- Guides a sensor lead past the lower end of a robot's shank arm.
- The arm's leg-side face is flat and 34 mm wide. It has an M4 thread, 8 mm deep, on its centreline, 20 mm from the arm's end. That thread is the datum.
- The lead is 3 mm thick and runs parallel to the arm, 25 mm to the rear of the thread and 5 mm off the face. It has plugs at both ends, so it must go in from the side.
- A leg cuff slides on the arm above the clip. Its carrier is 54 mm wide, centred on the arm, and lies on the leg-side face, 7 mm thick; above the clip the lead turns out to the rear, round the carrier. When its clamps are slack, the clip must catch it; the cuff weighs less than 1.8 kg.
- The lead bends at each step. Indoors, wiped down.
- Needed: 100 a year.

Two jobs meet in one small part: a snap-in eye for the lead and a block in the cuff's path. Printed PA12 is tough enough to catch the cuff, and 100 pieces a year do not repay a mould.

The foot is a 2 mm plate, 33 mm wide at the screw and 13 mm wide beyond it, with a 4.5 mm hole for one M4 screw. It reaches 25 mm sideways to a round eye, 9.6 mm across and 10 mm long. The eye begins 3.2 mm beyond the arm's edge, so the lead does not rub there.

The eye's bore matches the 3 mm lead. Its mouth is 2.6 mm wide and faces away from the arm: the lead is pressed in past the lips and stays, and no plug has to pass through. The eye's walls are 3.3 mm thick and hardly give, so the lead has to. A mouth of 2.1 mm would squeeze it by 0.9 mm: nearly a third of its thickness, which could hurt the cores inside. At 2.6 mm the sheath gives 0.2 mm on each side, and the lips still hold the lead. The lead bends over the bore's ends at each step, and square edges would wear its sheath: they are rounded by 1 mm. The edge of the foot catches a slack cuff of under 18 N. The cuff's carrier covers the lead's path: if the foot were 13 mm wide at the screw too, its edge would stand only 1.5 mm ahead of the eye, and the carrier would pinch the 3 mm lead against the eye. So the foot is 10 mm longer there at each end, as the clip is turned round for the other leg. The edge stands 11.5 mm ahead of the eye, and the lead can turn out past the carrier in a bend of 12 mm radius.

The part in FreeCAD (millimetres):

```python
"""Sleeve clip. Holds the sensor lead behind the lower end of the shank arm, and is the lower stop of a slackened cuff."""

import FreeCAD as App
import Part
from FreeCAD import Vector

SLEEVE_CLIP_REACH = 25
CLIP_FOOT = 2
CLIP_RISE = 5
LEAD_D = 3
CLIP_STOP = 16.5  # from the screw to the edge that catches the cuff, at either end
CLIP_MOUTH = 2.6
BORE_ROUND = 1


def upright_edges(shape):
    return [e for e in shape.Edges if e.BoundBox.ZLength > CLIP_FOOT / 2]


cable = LEAD_D
reach = SLEEVE_CLIP_REACH

arm = Part.makeBox(13, reach + 6.5, CLIP_FOOT, Vector(-6.5, -6.5, 0))
arm = arm.makeFillet(1, [e for e in upright_edges(arm) if e.CenterOfMass.y > reach - 0.01])

stop = Part.makeBox(2 * CLIP_STOP, 13, CLIP_FOOT, Vector(-CLIP_STOP, -6.5, 0))
stop = stop.makeFillet(3, upright_edges(stop))  # stops the cuff ahead of the lead's bend

barrel = Part.makeCylinder(CLIP_RISE - 0.2, 10, Vector(-5, reach, CLIP_RISE), Vector(1, 0, 0))
bore = Part.makeCylinder(cable / 2, 10, Vector(-5, reach, CLIP_RISE), Vector(1, 0, 0))

clip = arm.multiFuse([stop, barrel]).removeSplitter()
clip = clip.cut(bore)
rims = [e for e in clip.Edges if isinstance(e.Curve, Part.Circle) and abs(e.Curve.Radius - cable / 2) < 1e-4]
clip = clip.makeFillet(BORE_ROUND, rims)  # the cable bends over them

mouth = Part.makeBox(10, CLIP_MOUTH, CLIP_RISE, Vector(-5, reach - CLIP_MOUTH / 2, CLIP_RISE))
clip = clip.cut(mouth)  # the cable snaps in here
clip = clip.cut(Part.makeCylinder(4.5 / 2, CLIP_FOOT))

result = clip.removeSplitter()
Part.show(result)
```
